The squeegee of a floor scrubber collects dirty water in a slot. This part leads water and air from that slot up into the suction hose.

Datum: the centre of the slot, on top of the squeegee bar.
- Bar: 22 mm wide, with a round-ended slot 16 mm wide and 44 mm long.
- Two M4 threads in the bar, 68 mm apart along it and 2.3 mm toward the centre of the bar's curve.
- Hose: 32 mm bore, pushed on vertically from above and held by a hose clip.
- Room: 34 mm toward the brush and 53 mm away from it. Above 25 mm height, 30 mm to each side.
- A blocked hose draws 11 kPa. The hose is held in the frame above, and tugs at the part as the squeegee is lowered 50 mm to the floor, floats 22 mm and swings 5° each way.
- Hair, grit and detergent pass through.

Quantity: 200 a year.

The passage changes from a long slot to a round pipe. That would need a mould with cores, which 200 a year hardly repay, so the part is printed in PA12 powder as one piece.

A foot of 22 × 80 mm, 4 mm thick, covers the bar's width and takes the two M4 screws. From there the passage blends over 18 mm of height into a 28 mm bore. The slot has 649 mm² and the bore 616 mm², so the flow meets no sudden narrowing where hair would lodge.

The walls are 2 mm. That makes the neck 32 mm outside, to fit the hose, and 22 mm of straight neck gives the hose clip room to clamp it. Suction pulls with only about 9 N (0.011 N/mm² × 804 mm²), so the hose's tugging matters more. The wide foot with a screw at each end resists it.

CAD program (build123d, mm):

```python
"""Nozzle. From the slot in the bar to the hose."""

import math
from build123d import *

BAR_R = 255
BAR_W = 22
THROAT = (16, 44)
NOZZLE_PITCH = 68
HOSE_D = 32
SIDES = (-1, 1)
CUT = Mode.SUBTRACT


def sin(a):
    return math.sin(math.radians(a))


def cos(a):
    return math.cos(math.radians(a))


def boss(d, z0, z1, at=((0, 0),), on=Plane.XY, mode=Mode.ADD):
    with BuildSketch(on.offset(z0)) as s:
        with Locations(*at):
            Circle(d / 2)
    extrude(s.sketch, z1 - z0, mode=mode)


def holes(d, at=((0, 0),), z0=-500, z1=500, on=Plane.XY):
    boss(d, z0, z1, at, on, CUT)


def pad(length, width, z0, z1, r=0, at=((0, 0),), on=Plane.XY, mode=Mode.ADD):
    """A block with upright corners of radius r; a slot if r is half its width."""
    with BuildSketch(on.offset(z0)) as s:
        with Locations(*at):
            if 2 * r == min(length, width):
                SlotOverall(max(length, width), 2 * r, rotation=90 * (width > length))
            elif r:
                RectangleRounded(length, width, r)
            else:
                Rectangle(length, width)
    extrude(s.sketch, z1 - z0, mode=mode)


def about(centre, spots, turn=0):
    return [(centre[0] + x * cos(turn) - y * sin(turn), centre[1] + x * sin(turn) + y * cos(turn)) for x, y in spots]


NOZZLE_BOLTS = [(math.sqrt(BAR_R ** 2 - (NOZZLE_PITCH / 2) ** 2), s * NOZZLE_PITCH / 2) for s in SIDES]

with BuildPart() as p:
    pad(BAR_W, NOZZLE_PITCH + 12, 0, 4, 6)
    for wall, mode in ((2, Mode.ADD), (0, CUT)):
        with BuildSketch(Plane.XY.offset(4)) as foot:
            SlotOverall(THROAT[1] + 2 * wall, THROAT[0] + 2 * wall, rotation=90)
        with BuildSketch(Plane.XY.offset(22)) as neck:
            SlotOverall(HOSE_D - 3.9 + 2 * wall, HOSE_D - 4 + 2 * wall, rotation=90)
        loft(mode=mode)
        extrude(neck.sketch, 22, mode=mode)
    pad(*THROAT, 0, 4, THROAT[0] / 2, mode=CUT)
    holes(4.5, about((-BAR_R, 0), NOZZLE_BOLTS))

result = p.part
```
